A canopy is needed to cover the flight board of a palm-sized quadcopter and carry its tilting camera, at 20,000 a year. Taking the centre of the four post tops as datum, the 2.7 mm posts stand 18.0 mm out to front, rear and both sides, take 1.4 x 4 mm screws, and carry 4.7 mm rubber mounts that must be held down 0.5 mm below the tops. The camera comes in from below on a bracket with round ears, 3.2 mm thick and 17.2 mm over their ends, pivots 5.3 mm ahead and 9.5 mm up on two more such screws, and looks out through a 9.6 mm lens holder (when level, its axis is 1.4 mm above the pivot and the lens's front 8.8 mm ahead of it) from level to at least 35 degrees up; antennas leave at both sides, and a crash may put 100 N on the lens.

Light weight and hard knocks point to a thin polypropylene dome, injection moulded, 0.9 mm thick and 1.2 mm at the crown. Four feet, 1.2 mm thick, have tapered sockets 0.5 mm deep. Each foot bottoms on its post, so the sockets locate the canopy and set the squeeze on the rubber, whatever the screw's torque.

An upright slot, 9.9 x 14.9 mm with a raised bead, guides the lens, and its round ends stop the tilt. Inside, pads 17.4 mm apart leave the ears 0.1 mm at each end. The ears ride up ramps onto the pads and stop in quarter-round seats, in line with the 1.6 mm screw holes. Flat seats outside take the screw heads.

Large side arches let the antennas out and are formed by the main core. One slide makes the lens slot and the front foot; one on each side makes the almond window and screw hole. The crown has a dished teardrop window.

The model, in build123d:

```python
"""Canopy. The nose points to -x and the right side to +y; the centre of the four post tops lies at (0, 0, 24.5)."""

import functools
import math
from build123d import *

DRAFT = 1
BOARD_PATTERN = 25.5  # whoop standard
POST_AT = BOARD_PATTERN / math.sqrt(2)
POST_SEAT_Z = 20.2
SPIGOT_H, SPIGOT_SOCKET_D = 0.5, (3.2, 3)  # each post stands this far into a tapered socket in a foot of the canopy
BOARD_T = 1
GROMMET_FLANGE = 1.4
GROMMET_H = BOARD_T + 2 * GROMMET_FLANGE
FOOT_Z = POST_SEAT_Z + GROMMET_H
POSTS = [(POST_AT, 0), (0, POST_AT), (-POST_AT, 0), (0, -POST_AT)]
DOME = [(22.5, -14.7, 14.8, 11, 1.8), (25.7, -14.3, 13.5, 10.85, 1.9), (28.9, -13.8, 12.2, 10.7, 2.05), (32, -13.1, 10.9, 10.5, 2.3),
        (35, -12.1, 9.6, 10.3, 2.6), (37.8, -11, 8.3, 9.95, 2.8), (40.2, -9.8, 6.9, 9.2, 2.8), (42.2, -8.6, 5.1, 7.9, 2.7),
        (43.7, -7.4, 3, 5.9, 2.5), (44.65, -6, 0.6, 3.6, 2.2), (45.1, -4.3, -1.8, 1.2, 2)]
DOME_WIDEST, DOME_WAIST, REAR_FULL = -3, 33, 2.2
CANOPY_T, CROWN_T, SKIRT_Z = 0.9, 1.2, 28
FOOT_D, FOOT_T, FOOT_HOLE_D, FOOT_EDGE = 4.6, 1.2, 1.6, 0.35
FOOT_BOSS_D, FOOT_BOSS_H = 3.4, 0.2
SLOT_W, SLOT_Z, SLOT_RIM = 9.9, (29, 43.9), 0.7
CROWN_CREST, CROWN_LIP, CROWN_DEEP = (-6, 8.2, 4.7, 0.4), (-1.6, 5.9, 3.1, 0.65), 0.9  # front, rear, half width, fullness of the front
ALMOND_AT, ALMOND_SLANT = (-8.9, 37.4), 55
ALMOND_CREST, ALMOND_LIP, ALMOND_DEEP = (4.7, 1.2, 1.6), (3.6, 0.7, 0.75), 0.45  # half length, bulge of the upper edge and of the lower one
SEAM, SEAM_D, SEAM_H = [(-8, 42.5), (-6.6, 43.4), (-4.5, 43.8), (-2.2, 43.5), (-1, 42.7), (-0.7, 41.6)], 0.3, 0.08  # the seam over each cheek, as (x, z)
CHEEK_IN, CHEEK_OUT = 8.7, 9.9
CHEEK_PAD_X, CHEEK_RAMP_Z = (-8, -2.4), (29.8, 32.2)  # the bracket's ears ride up a ramp onto these pads
EAR_SEAT_IN = 7.8
EAR_SEAT_PLAY = 0.05
TILT_SEAT_D = 3
END_FEET = {1: (13.65, 11, 27, 3, 15), -1: (14.35, 9.5, 14, 2.3, 19)}
LEG_BLEND, LEG_CORNER_R = 1.8, 0.9
PIVOT_X = -5.3
PIVOT_Z = 34
BRACKET_EAR_D = 3.2
UP = (Align.CENTER, Align.CENTER, Align.MIN)
DOWN = (Align.CENTER, Align.CENTER, Align.MAX)


def slope(height, angle=DRAFT):
    return height * math.tan(math.radians(angle))


def polar(r, angle):
    return r * math.cos(math.radians(angle)), r * math.sin(math.radians(angle))


def outline(plane, points):
    """A face from corner points on a plane."""
    return Face(Wire.make_polygon([plane.from_local_coords(p) for p in points]))


@functools.cache
def dome(depth=0.0):
    """The canopy's outer form; with depth 1, its inside."""
    top, (_, nose, tail, side, _) = DOME[-1][0], DOME[4]
    draw_in = lambda size, wall=CANOPY_T: 1 - depth * wall / size
    grid = []
    for z, front, rear, half, full in DOME:
        height = z if z < DOME_WAIST else DOME_WAIST + (z - DOME_WAIST) * draw_in(top - DOME_WAIST, CROWN_T)
        points = []
        for k in range(24):
            c, s = polar(1, 15 * k)
            reach, end, power = (DOME_WIDEST - front, DOME_WIDEST - nose, full) if c < 0 else (rear - DOME_WIDEST, tail - DOME_WIDEST, min(full + 0.3, REAR_FULL))
            r = (abs(c) ** power + abs(s) ** power) ** (-1 / power)
            points.append((DOME_WIDEST + reach * r * c * draw_in(end), half * r * s * draw_in(side), height))
        grid.append(Wire([Edge.make_spline(points, periodic=True, parameters=list(range(25)))]))
    return Solid.make_loft(grid)


UNDER_ALONG = [(-13.1, FOOT_Z), (-10.6, SKIRT_Z), (3, SKIRT_Z), (8, FOOT_Z)]
UNDER_ACROSS = [(-15.2, FOOT_Z), (-11, SKIRT_Z), (11, SKIRT_Z), (15.2, FOOT_Z)]
FOOT_TIP, FOOT_TOP = POST_AT + FOOT_D / 2, FOOT_Z + FOOT_T
SIDE_LEG_TOP = [(FOOT_TIP + 1, FOOT_TOP), (15.7, FOOT_TOP), (12.2, SKIRT_Z + 1.1), (8, SKIRT_Z + 3.4)]
SIDE_TOE, SIDE_LEG_L = (-15, 195), 5.3  # start and sweep of the round end; the straight rear edge
SIDE_LEG_REAR = [(-4.2, 10.4), (-4.2, 8)]
SIDE_LEG_FRONT = [(-3, 14.8), (-5.2, 11.8), (-10, 8)]


@functools.cache
def under_canopy():
    with BuildPart() as under:
        extrude(outline(Plane.XZ, UNDER_ALONG), amount=20, both=True)
        extrude(outline(Plane.YZ, UNDER_ACROSS), amount=20, both=True, mode=Mode.INTERSECT)
        with Locations((0, 0, FOOT_Z)):
            Box(70, 70, 15, align=DOWN)
    return under.part


ARCH_FRONT, ARCH_LEAN = -3.8, 3
ARCH = [(22, 4.2, 1.5), (27, 4.45, 1.9), (32, 4.8, 2.4), (37, 5.4, 3.1), (42, 7, 4.4)]


@functools.cache
def arch(side):
    sections = []
    for z, inner, radius in ARCH:
        with BuildSketch(Plane.XY.offset(z)) as plan:
            with Locations((ARCH_FRONT + slope(z - ARCH[0][0], ARCH_LEAN), side * inner)):
                RectangleRounded(25 - inner, 21 - 1.3 * inner, radius, align=(Align.MIN, Align.MIN if side > 0 else Align.MAX))
        sections.append(plan.sketch.face().outer_wire())
    return Solid.make_loft(sections)


def on_dome(points, way, deep):
    """Points dropped onto the dome against way, and sunk until they lie deep under its face."""
    hits = [max(dome().find_intersection_points(Axis(point, way)), key=lambda hit: hit[0].dot(way)) for point in points]
    return [at - way * (deep / normal.dot(way)) for at, normal in hits]


def closed_spline(points):
    ways = [(after - before) * 0.55 for before, after in zip(points[-1:] + points, points[1:] + points[:1])]
    return Edge.make_spline(points, ways, periodic=True, parameters=list(range(len(points) + 1)), scale=False)


def dished_window(crest, lip, way, deep, sunk=0.0):
    """A window with a bevel all round, between a flat outline outside the dome and one inside it."""
    middle = sum(lip, Vector()) / len(lip)
    loops = [[middle + (point - middle) * 0.9 for point in lip], on_dome(lip, way, sunk + deep), on_dome(crest, way, sunk - 0.1), crest]
    edges = [closed_spline(loop) for loop in loops]
    walls = [Face.make_surface_from_curves(a, b) for a, b in zip(edges, edges[1:])]
    return Solid(Shell([Face(Wire([edges[0]])), *walls, Face(Wire([edges[-1]]))])).fix()


def teardrop(z, front, rear, half, full, grow=0.0):
    front, rear, half = front - grow, rear + grow, half + grow
    mid = rear - 1.15 * half
    right = [(front + 0.25 * (mid - front), full * half), (mid, half), (rear - 0.3 * half, 0.68 * half)]
    return [Vector(x, y, z) for x, y in [(front, 0), *right, (rear, 0), *[(x, -y) for x, y in right[::-1]]]]


@functools.cache
def crown_window(sunk=0.0):
    """The window in the crown; sunk by a wall, the inside of its dish."""
    return dished_window(teardrop(46, *CROWN_CREST), teardrop(37, *CROWN_LIP, -sunk / 3), Vector(0, 0, 1), CROWN_DEEP, sunk)


@functools.cache
def almond(side):
    """The window in each cheek."""
    def shape(y, half, upper, lower):
        along = polar(1, ALMOND_SLANT)
        plane = Plane((ALMOND_AT[0], side * y, ALMOND_AT[1]), x_dir=(along[0], 0, along[1]), z_dir=(0, -1, 0))
        edge = [(-1, 0), (-0.7, 0.52), (0, 1), (0.7, 0.58)]
        return [plane.from_local_coords((way * u * half, way * v * bulge)) for way, bulge in ((1, upper), (-1, lower)) for u, v in edge]

    return dished_window(shape(12.5, *ALMOND_CREST), shape(SLOT_W / 2, *ALMOND_LIP), Vector(0, side, 0), ALMOND_DEEP)


def seam(side):
    path = Edge.make_spline(on_dome([(x, 0, z) for x, z in SEAM], Vector(0, side, 0), SEAM_D / 2 - SEAM_H))
    return Solid.sweep(Face(Wire.make_circle(SEAM_D / 2, Plane(path @ 0, z_dir=path % 0))), path)


def lens_slot(grow=0.0):
    with BuildPart() as slot:
        with BuildSketch(Plane.YZ.offset(PIVOT_X)):
            with Locations((0, sum(SLOT_Z) / 2)):
                SlotOverall(SLOT_Z[1] - SLOT_Z[0] + 2 * grow, SLOT_W + 2 * grow, rotation=90)
        extrude(amount=-22)
    return slot.part


def tilt_screw_cut(side):
    """Hole and flat seat for one tilt screw."""
    with BuildPart() as cut:
        with BuildSketch(Plane.XZ.offset(-side * (CHEEK_IN - 1))):
            with Locations((PIVOT_X, PIVOT_Z)):
                Circle(FOOT_HOLE_D / 2)
        extrude(amount=-side * 3)
        with BuildSketch(Plane.XZ.offset(-side * CHEEK_OUT)):
            with Locations((PIVOT_X, PIVOT_Z)):
                Circle(TILT_SEAT_D / 2)
        extrude(amount=-side * 8)
    return cut.part


@functools.cache
def canopy_outside():
    """The dome with the bead round the lens slot and the two seams."""
    with BuildPart() as part:
        add(dome().translate((-0.5, 0, 0.05)))
        add(lens_slot(SLOT_RIM), mode=Mode.INTERSECT)
        add(dome())
        add([seam(1), seam(-1)])
    return part.part


@functools.cache
def canopy_room():
    """The inside, less the crown's dish and the two pads and seats that take the ears of the camera bracket."""
    (x0, x1), (z0, z1), top, radius = CHEEK_PAD_X, CHEEK_RAMP_Z, DOME[-1][0], BRACKET_EAR_D / 2 + EAR_SEAT_PLAY
    with BuildSketch(Plane.XZ) as seat:
        with Locations((PIVOT_X, PIVOT_Z - radius)):
            Rectangle(2.5 * radius, top - PIVOT_Z, align=(Align.MAX, Align.MIN))
            Rectangle(radius, radius, align=(Align.MAX, Align.MIN), mode=Mode.SUBTRACT)
        with Locations((PIVOT_X, PIVOT_Z)):
            Circle(radius, mode=Mode.SUBTRACT)
    with BuildPart() as room:
        add(dome(1))
        add(crown_window(0.8), mode=Mode.SUBTRACT)
        for side in (1, -1):
            pad = [(CHEEK_OUT, z0), (CHEEK_IN, z1), (CHEEK_IN, top), (CHEEK_OUT, top)]
            extrude(outline(Plane.YZ.offset(x0), [(side * y, z) for y, z in pad]), amount=x1 - x0, dir=(1, 0, 0), mode=Mode.SUBTRACT)
            extrude(seat.sketch.moved(Pos(0, side * EAR_SEAT_IN)), amount=3, dir=(0, side, 0), mode=Mode.SUBTRACT)
    return room.part


def round_top_edges(leg):
    """Rounds the edges where a leg's upper faces meet its upright sides, up to where they sink into the dome."""
    top = leg.bounding_box().max.Z
    upper = [face for face in leg.faces() if face.normal_at().Z > 0.1]
    sides = [edge for face in leg.faces() if abs(face.normal_at().Z) < 0.01 for edge in face.edges()]
    return leg.fillet(FOOT_EDGE, [edge for face in upper for edge in face.edges() if edge in sides and edge.center().Z < top - 0.01])


def end_foot(out, radius, lean, blend, flare):
    """A flat foot along +x, which blends up into the dome."""
    with BuildPart() as foot:
        with BuildSketch(Plane.XZ) as side:
            inner, top = out - radius + 1, FOOT_TOP + blend
            Polygon((inner, FOOT_Z), (FOOT_TIP + 1, FOOT_Z), (FOOT_TIP + 1, FOOT_TOP), (out, FOOT_TOP), (out - slope(blend, lean), top), (inner, top), align=None)
            fillet(side.vertices().sort_by_distance((out, FOOT_TOP))[0], blend)
        revolve(axis=Axis((out - radius, 0, 0), (0, 0, 1)))
        with BuildSketch(Plane.XY.offset(FOOT_Z)):
            with BuildLine():
                toe = CenterArc((POST_AT, 0), FOOT_D / 2, flare - 90, 180 - 2 * flare)
                right, left = PolarLine(toe @ 1, 9, direction=toe % 1), PolarLine(toe @ 0, 9, direction=-(toe % 0))
                Line(right @ 1, left @ 1)
            make_face()
        extrude(amount=2 * blend, mode=Mode.INTERSECT)
    return round_top_edges(foot.part)


def side_leg():
    """The right leg, which falls from the skirt to its foot."""
    with BuildPart() as leg:
        with BuildSketch(Plane.YZ) as rise:
            Polygon((SIDE_LEG_TOP[-1][0], SKIRT_Z), *UNDER_ACROSS[2:], (FOOT_TIP + 1, FOOT_Z), *SIDE_LEG_TOP, align=None)
            fillet([rise.vertices().sort_by_distance(corner)[0] for corner in SIDE_LEG_TOP[1:3]], LEG_BLEND)
        extrude(amount=14, both=True)
        with BuildSketch():
            with BuildLine():
                toe = CenterArc((0, POST_AT), FOOT_D / 2, *SIDE_TOE)
                FilletPolyline(toe @ 0, toe @ 0 - (toe % 0) * SIDE_LEG_L, *SIDE_LEG_REAR, radius=LEG_CORNER_R)
                Spline(toe @ 1, *SIDE_LEG_FRONT, tangents=[toe % 1, polar(1, 215)])
                Line(SIDE_LEG_REAR[-1], SIDE_LEG_FRONT[-1])
            make_face()
        extrude(amount=40, mode=Mode.INTERSECT)
    return round_top_edges(leg.part)


@functools.cache
def canopy_legs():
    with BuildPart() as legs:
        add(side_leg())
        mirror(about=Plane.XZ)
        for way, sizes in END_FEET.items():
            add(end_foot(*sizes), rotation=(0, 0, 90 - 90 * way))
        add(dome(0.5), mode=Mode.SUBTRACT)
        with BuildSketch(Plane.XY.offset(FOOT_TOP)):  # a seat for each screw's head; the front one runs into the blend, so that the slide draws
            with Locations(*POSTS):
                Circle(FOOT_BOSS_D / 2)
            with Locations((-POST_AT, 0)):
                Rectangle(FOOT_BOSS_D, FOOT_BOSS_D, align=(Align.MIN, Align.CENTER))
        extrude(amount=FOOT_BOSS_H, taper=45)
    return legs.part


@functools.cache
def foot_hole():
    """The socket for a post, and the screw's hole."""
    with BuildPart() as hole:
        with Locations((0, 0, FOOT_Z)):
            Cone(SPIGOT_SOCKET_D[0] / 2, SPIGOT_SOCKET_D[1] / 2, SPIGOT_H, align=UP)
            Cylinder(FOOT_HOLE_D / 2, FOOT_T + FOOT_BOSS_H, align=UP)
    return hole.part


@functools.cache
def canopy_blank():
    """The canopy without what the side cores form."""
    with BuildPart() as blank:
        add(canopy_outside())
        add(canopy_room(), mode=Mode.SUBTRACT)
        for cut in (under_canopy(), arch(1), arch(-1), crown_window()):
            add(cut, mode=Mode.SUBTRACT)
        add(canopy_legs())
        with Locations(*POSTS):
            add(foot_hole(), mode=Mode.SUBTRACT)
    return blank.part


with BuildPart() as canopy:
    add(canopy_blank())
    add(lens_slot(), mode=Mode.SUBTRACT)
    for side in (1, -1):
        add(almond(side), mode=Mode.SUBTRACT)
        add(tilt_screw_cut(side), mode=Mode.SUBTRACT)

result = canopy.part
```
